A cab's right-hand mirror hangs out from a folding swivel on the front pillar, and this part holds it there. From this part's start on the swivel's outer face, the middle of the mirror's clamp is 241 mm outboard, 28 mm forward and 322 mm down. The mirror weighs 0.8 kg and has a 60 mm high clamp for an upright 12 mm rod. A brace from the same swivel, 102 mm lower, meets this part where it runs down. An upright 10 mm strut joins the two, 97 mm out from the swivel. A passer-by may push the mirror with 100 N. The spot is in full weather and in the driver's view, so it should hide little. One goes on each vehicle, 200 a year.

The clamp calls for 12 mm rod at the mirror, so the whole arm is one length of it, in S235. It hides little of the view and needs no joint at the corner.

The rod leaves the swivel straight for about 22 mm, bends forward by about 7° and then turns down. Both bends have a 50 mm radius, about four times the rod's diameter, so one bending tool makes them without flattening. The upright ends 362 mm below the start, 10 mm past the clamp. Below the brace, a push of 100 N at the mirror acts on 220 mm: 22 Nm / 170 mm³ = 130 MPa, against a yield of 235 MPa. The arm is welded to swivel, brace and strut, then painted.

CAD program (CadQuery, mm):

```python
"""Right mirror arm."""

import cadquery as cq

HALF = 625
SKIN = 1.5
INSIDE = HALF - SKIN
PILLAR_Y = 70
MIRROR_X = 890
MIRROR_Y = 42
MIRROR_ARM_Z = (1832, 1730)
MIRROR_ROD = 12
MIRROR_BASE_T = 5
MIRROR_KNEE = 25
MIRROR_BEND_R = 50
MIRROR_ARM_END = 1470
SWIVEL_X, SWIVEL_W = INSIDE + MIRROR_BASE_T + 12, 16


def bent_rod(points, d, r):
    """A round rod along straights and bends of radius r."""
    points = [cq.Vector(*p) for p in points]
    path = cq.Wire.makePolygon(points).fillet(r)
    section = cq.Plane(origin=points[0], normal=points[1] - points[0])
    return cq.Workplane(section).circle(d / 2).sweep(path)


def mirror_path(s, z):
    """From the swivel on the pillar out to the mirror's upright."""
    x = SWIVEL_X + SWIVEL_W / 2
    return [(0, 0, z), (s * MIRROR_KNEE, 0, z), (s * (MIRROR_X - x), MIRROR_Y - PILLAR_Y, z)]


def mirror_arm_path(s):
    path = mirror_path(s, 0)
    return [*path, (*path[-1][:2], MIRROR_ARM_END - MIRROR_ARM_Z[0])]


def make_left_mirror_arm():
    return bent_rod(mirror_arm_path(1), MIRROR_ROD, MIRROR_BEND_R)


result = make_left_mirror_arm().mirror("YZ")
```
